Bridge two corners of a mower's guard rail, beside the lid of its battery box. The upper corner lies 210 mm ahead of the lower one and 80 mm above it. At the lower corner a 30 mm square post comes up from below, leaning back by 6.3 degrees; at the upper one a 30 mm square rail carries on forward, rising by about 1 degree. The lid swings up 20 mm inboard of the line between the corners. If the mower backs into a tree, the lower corner may be pushed forward with 2,000 N. It serves outdoors, and 600 are made a year.

The neighbours at both ends are 30 mm square tubes, so a third length of the same size, with 2 mm walls, gives flush corners and stays 5 mm clear of the lid.

It is 225 mm long on its centre line and rises at 21 degrees. Both ends are mitred to halve their corners: about 38 degrees at the post, where the line turns sharply, and 10 degrees at the upper rail. A saw makes both cuts, with no bending tool.

For strength I ignore the post and treat the rail as held only at its upper end. The push then has 1,870 N along the rail and 710 N across it. The latter gives 710 N x 0.225 m = 160 N m, and the total is about 95 MPa, well inside S235. It is welded at both mitres and powder-coated with the chassis.

CAD program (build123d, mm):

```python
"""Rear rail, laid level: x runs along its centre line from the lower corner, and z is its upper side."""

import math
from build123d import *

TUBE, TUBE_WALL, TUBE_CORNER = 30, 2, 1.5  # square tube of rails and posts; a tube's corner radius is so many walls
RAIL = [(-480, 370, 229), (-502, 370, 427), (-292, 370, 507), (150, 370, 516), (440, 336, 451), (440, 286, 257)]  # centre line
X = (1, 0, 0)
Y = (0, 1, 0)
Z = (0, 0, 1)


def tube(length, height=TUBE, start=X, end=X, width=TUBE, wall=TUBE_WALL):
    """Square or oblong tube along x from 0, cut at both ends square to the given directions."""
    with BuildPart() as part:
        with BuildSketch(Plane.YZ.offset(-TUBE)):
            RectangleRounded(width, height, TUBE_CORNER * wall)
            RectangleRounded(width - 2 * wall, height - 2 * wall, (TUBE_CORNER - 1) * wall, mode=Mode.SUBTRACT)
        extrude(amount=length + 2 * TUBE)
        split(bisect_by=Plane((0, 0, 0), z_dir=start), keep=Keep.TOP)
        split(bisect_by=Plane((length, 0, 0), z_dir=end), keep=Keep.BOTTOM)
    return part.part


def rail_plane(k, side):
    """Where length k of a guard rail lies: x along it. The last length, a post at the front, faces straight ahead."""
    a, b = (Vector(x, side * y, z) for x, y, z in RAIL[k:k + 2])
    way = (b - a).normalized()
    return Plane(a, way, X if k == 4 else way.cross(Vector(Y) if k < 3 else Vector(Z).cross(way)))


def rail_cuts(k, side):
    """Length and both saw planes of length k; each mitre halves its corner."""
    plane = rail_plane(k, side)
    ways = [plane.x_dir + rail_plane(n, side).x_dir if 0 <= n < len(RAIL) - 1 else plane.x_dir for n in (k - 1, k + 1)]
    start, end = (tuple(way.dot(axis) for axis in (plane.x_dir, plane.y_dir, plane.z_dir)) for way in ways)
    return dict(length=math.dist(RAIL[k], RAIL[k + 1]), start=start, end=end)


result = tube(**rail_cuts(1, 1))
```
